The body of a small quarter-turn ball valve for vacuum; all positions are from the ball's centre, X towards the hose and Z up the stem. At X -13 it enters an Rp3/8 socket; inside are a 16.5 mm ball, a 16.9 mm seat with its shoulder at X -7.35 and a 13 × 1.5 O-ring behind it, a G1/2 retainer stopping at X 5, and a G1/2 hose barb whose 18 × 2 O-ring sits in an 18.4 mm groove from X 21 to 23.8. The 6.45 mm stem goes in from inside, its 8.5 mm flange bearing at Z 9, with a 6.5 × 1 O-ring above and a 12 mm washer lying at Z 12.5, and the lever's lug (7.5 mm radius, 2.6 mm wide, down to Z 10.2, 25.5° long between its end centres) must stop after 90° under 300 N.

Almost everything here lies on one axis, so the body is turned from brass hexagon bar. Bar 25 mm across flats puts a finished flat at Z 12.5, just where the washer needs it, and gives the spanner its grip.

A 17 mm chamber runs to X -8.5. That leaves 1.15 mm for the seat's 1.5 mm cord, a squeeze of 23%. The step at X 5 stops the retainer, and an undercut beside it lets the thread run out. The plain 21.5 mm mouth squeezes the barb's O-ring 22%, with a lead-in so that it isn't cut.

The stem's gland is 8 mm across and 1.3 deep, also 22%, and lies above the bearing. A curved slot 3 mm wide and 2.5 deep stops the lug. It sits on the side away from the hose, where 1.5 mm of brass remains over the chamber; towards the hose the slot would break into the thread's undercut.

CAD program (OpenSCAD, mm):

```openscad
// Valve body.

$fn = 96;

G12 = 20.955;
G38 = 16.662;
MALE_38 = [G38, 1.2, 14.5, 2];  // diameter, lead-in, relief diameter, relief width
UNDERCUT_D = 21.2;  // the blind 1/2 inch thread runs out into it at full depth
UNDERCUT_W = 3;
HEX_CHAMFER = 1.2;  // along the axis, at the corners of a hexagon
VALVE_AF = 25;
HEX_FROM = -10.5;
HEX_TO = 24.5;
FLAT_Z = VALVE_AF / 2;
MALE_END = -22.5;  // R3/8
FLOW_D = 10;
CHAMBER_D = 17;
CHAMBER_TO = 5;  // the retainer stops on the step at its mouth
SEAT_FLOOR = 8.5;
STEM_BORE = 6.5;
RECESS_D = 9;
RECESS_Z = 9;
GLAND_D = 8;
GLAND_H = 1.3;
GLAND_LEAD = 0.2;
MOUTH_D = 21.5;
MOUTH_FROM = 21;
RING_LEAD = 0.4;  // 30 degree lead-in for the barb's O-ring
RING_LEAD_H = 0.7;
STOP_R = 7.5;
STOP_W = 3;
STOP_DEPTH = 2.5;
TURN = 90;  // a quarter turn clockwise shuts
LUG_ARC = 24;
STOP_ARC = TURN + LUG_ARC;
STOP_OPEN = 180 + STOP_ARC / 2;
STOP_STEPS = 38;
eps = 0.01;

// Outline [radius, along] of a male thread from its tip to its shoulder.
function male_end(tip, shoulder, diameter, lead_in, relief_d, relief_w) =
    let (way = shoulder > tip ? 1 : -1, relief = shoulder - way * relief_w)
    [[diameter / 2 - lead_in, tip], [diameter / 2, tip + way * lead_in], [diameter / 2, relief],
     [relief_d / 2, relief], [relief_d / 2, shoulder]];

// Outline that chamfers a hexagon's corners at both ends.
function hex_ends(start, end, flats) =
    let (face = flats / 2 - 0.2, corner = flats / 2 + 2)
    [[face, start], [corner, start + HEX_CHAMFER], [corner, end - HEX_CHAMFER], [face, end]];

// Stands its children on the plane at x, with their z along the X axis.
module along_x(x = 0) {
    translate([x, 0, 0]) rotate([90, 0, 90]) children();
}

// Cone that widens a bore of radius r by lead, over the depth h below z = 0.
module lead_in(r, lead, h) {
    translate([0, 0, -h])
        cylinder(h = h + eps, r1 = r, r2 = r + lead * (h + eps) / h);
}

module blank() {
    intersection() {
        along_x(MALE_END)
            linear_extrude(HEX_TO - MALE_END)
                circle(r = FLAT_Z / cos(30), $fn = 6);
        along_x()
            rotate_extrude()
                polygon(concat(
                    male_end(MALE_END, HEX_FROM, MALE_38[0], MALE_38[1], MALE_38[2], MALE_38[3]),
                    hex_ends(HEX_FROM, HEX_TO, VALVE_AF),
                    [[0, HEX_TO], [0, MALE_END]]));
    }
}

module flow_bores() {
    along_x(MALE_END - eps) cylinder(h = -MALE_END, d = FLOW_D);
    along_x(-SEAT_FLOOR) cylinder(h = SEAT_FLOOR + CHAMBER_TO + eps, d = CHAMBER_D);
    along_x(CHAMBER_TO) cylinder(h = HEX_TO - CHAMBER_TO + eps, d = G12);
    along_x(CHAMBER_TO) cylinder(h = UNDERCUT_W, d = UNDERCUT_D);
    along_x(MOUTH_FROM) cylinder(h = HEX_TO - MOUTH_FROM + eps, d = MOUTH_D);
    along_x(HEX_TO) lead_in(MOUTH_D / 2, RING_LEAD, RING_LEAD_H);
}

module stem_bores() {
    cylinder(h = FLAT_Z + eps, d = STEM_BORE);
    translate([0, 0, FLAT_Z - GLAND_H]) cylinder(h = GLAND_H + eps, d = GLAND_D);
    translate([0, 0, FLAT_Z]) lead_in(GLAND_D / 2, GLAND_LEAD, GLAND_LEAD);
    cylinder(h = RECESS_Z, d = RECESS_D);  // the stem's flange bears here
}

// the ends of this slot stop the lever's lug
module stop_slot() {
    step = STOP_ARC / STOP_STEPS;
    translate([0, 0, FLAT_Z - STOP_DEPTH])
        linear_extrude(STOP_DEPTH + eps)
            for (i = [0 : STOP_STEPS - 1])
                hull()
                    for (j = [i, i + 1])
                        rotate(STOP_OPEN - STOP_ARC + j * step)
                            translate([STOP_R, 0]) circle(d = STOP_W);
}

difference() {
    blank();
    flow_bores();
    stem_bores();
    stop_slot();
}
```
